A quadcopter's battery weighs 15 N and is strapped on top of this deck, which it loads with up to 90 N downward in a climb. The deck rests on eight 6 mm posts, each with an M3 thread, at (102, ±12), (±44.5, ±14.3) and (-103, ±10.4) from the frame's centre, x forward. Two upright plates below it end in tabs, 6 mm long, 2.5 mm thick and 2.5 mm high, centred at (95.7, ±10.85), which it must steady without standing proud. Straps run round the deck between the middle posts and mustn't creep lengthwise. Propeller circles of 127 mm radius turn about (±137, ±149). We need 1,000 a year, as light as possible.

The longest span, 89 mm between the middle posts, decides the thickness. With 90 N spread over it, the moment is 90 x 89 / 8 = 1,000 N mm. At mid-span 18.6 mm of width is left beside the windows, so 2.5 mm of phenolic laminate sees 52 MPa, about half its strength. The same thickness brings the tabs flush with the top.

The deck is milled with fourteen windows, which leave a spine down the middle and a rail along each edge. Near the middle posts it widens from 33 to 39 mm, and these shoulders keep the straps from sliding off the waist between them. At the nose it stays narrow, about 10 mm clear of the propeller circles.

Post holes are 3.2 mm. The tab slots have 0.25 mm of play and round corner reliefs, so that square tabs go in.

The part in CadQuery (millimetres):

```python
"""Deck."""

import cadquery as cq

PLATE_T = 2.5
CORNER_R, WINDOW_R = 1.2, 1.5  # corners of the deck's outline and of its windows
M3_CLEAR = 3.2
NOSE_POST, MID_POST, TAIL_POST = (102, 12), (44.5, 14.3), (-103, 10.4)
CAMERA_GAP = 19.2  # for a 19 mm micro camera
CAMERA_Y = (CAMERA_GAP + PLATE_T) / 2
CAMERA_FRONT = 98.7
TAB_L = 6
TAB_PLAY = 0.25
RELIEF_D = 1.6
TAB_X = CAMERA_FRONT - TAB_L / 2
DECK_OUTLINE = [
    (96.5, 6), (106.9, 9.7), (105.4, 15.7), (56, 15.9), (51.5, 19.4), (37.5, 19.4), (34.5, 16.6),
    (-34.5, 16.6), (-37.5, 19.4), (-51, 19.4), (-55, 15.8), (-80, 15.6), (-85, 18), (-105.5, 14), (-108.3, 6), (-99.5, 4.8),
]
DECK_NOTCH_X = -97.5
WINDOW_IN, WINDOW_OUT = 3.3, 10.6
DECK_WINDOWS = [
    [(77.3, 3.9), (89.7, 3.9), (84.4, 9.3), (72.3, 9.3)],
    [(46.8, WINDOW_IN), (66, WINDOW_IN), (58.3, WINDOW_OUT), (50, WINDOW_OUT)],
    [(21, WINDOW_IN), (29.5, WINDOW_IN), (35, WINDOW_OUT), (16, WINDOW_OUT)],
    [(-4.5, WINDOW_IN), (9, WINDOW_IN), (4.7, WINDOW_OUT), (-9, WINDOW_OUT)],
    [(-38, WINDOW_IN), (-17, WINDOW_IN), (-22.3, WINDOW_OUT), (-32.7, WINDOW_OUT)],
    [(-66.2, WINDOW_IN), (-56.7, WINDOW_IN), (-52, WINDOW_OUT), (-72.5, WINDOW_OUT)],
    [(-94.6, WINDOW_IN), (-76.5, WINDOW_IN), (-82.3, 10.3), (-94.6, 7.9)],
]
CORNERS = {"front left": (1, 1), "front right": (1, -1), "rear left": (-1, 1), "rear right": (-1, -1)}


def pair(x, y):
    return [(x, y), (x, -y)]


def four(x, y):
    return [(sx * x, sy * y) for sx, sy in CORNERS.values()]


def both_halves(left, *on_axis):
    return [*left, *on_axis, *[(x, -y) for x, y in reversed(left)]]


END_POSTS = [*pair(*NOSE_POST), *pair(*TAIL_POST)]
MID_POSTS = four(*MID_POST)


def rounded(points, radius=CORNER_R):
    """A polygon with routed corners."""
    return cq.Sketch().polygon([*points, points[0]]).vertices().fillet(radius)


def windows(left_row):
    """A row of windows and its mirror image."""
    row = [rounded(points, WINDOW_R) for points in left_row]
    return cq.Workplane("XY").placeSketch(*row).extrude(PLATE_T).mirror("XZ", union=True)


def tab_slots():
    """Slots for the camera plates' tabs, with a relief at each corner."""
    length, width = TAB_L + TAB_PLAY, PLATE_T + TAB_PLAY
    slots = pair(TAB_X, CAMERA_Y)
    reliefs = [(x + dx, y + dy) for x, y in slots for dx, dy in four((length - RELIEF_D) / 2, width / 2)]
    return (
        cq.Workplane("XY")
        .pushPoints(slots)
        .rect(length, width)
        .extrude(PLATE_T)
        .pushPoints(reliefs)
        .circle(RELIEF_D / 2)
        .extrude(PLATE_T)
    )


outline = rounded(both_halves(DECK_OUTLINE, (DECK_NOTCH_X, 0)))
deck = (
    cq.Workplane("XY")
    .placeSketch(outline)
    .extrude(PLATE_T)
    .cut(windows(DECK_WINDOWS))
    .cut(tab_slots())
    .faces(">Z")
    .workplane(origin=(0, 0, 0))
    .pushPoints([*END_POSTS, *MID_POSTS])
    .hole(M3_CLEAR)
)

result = deck
```
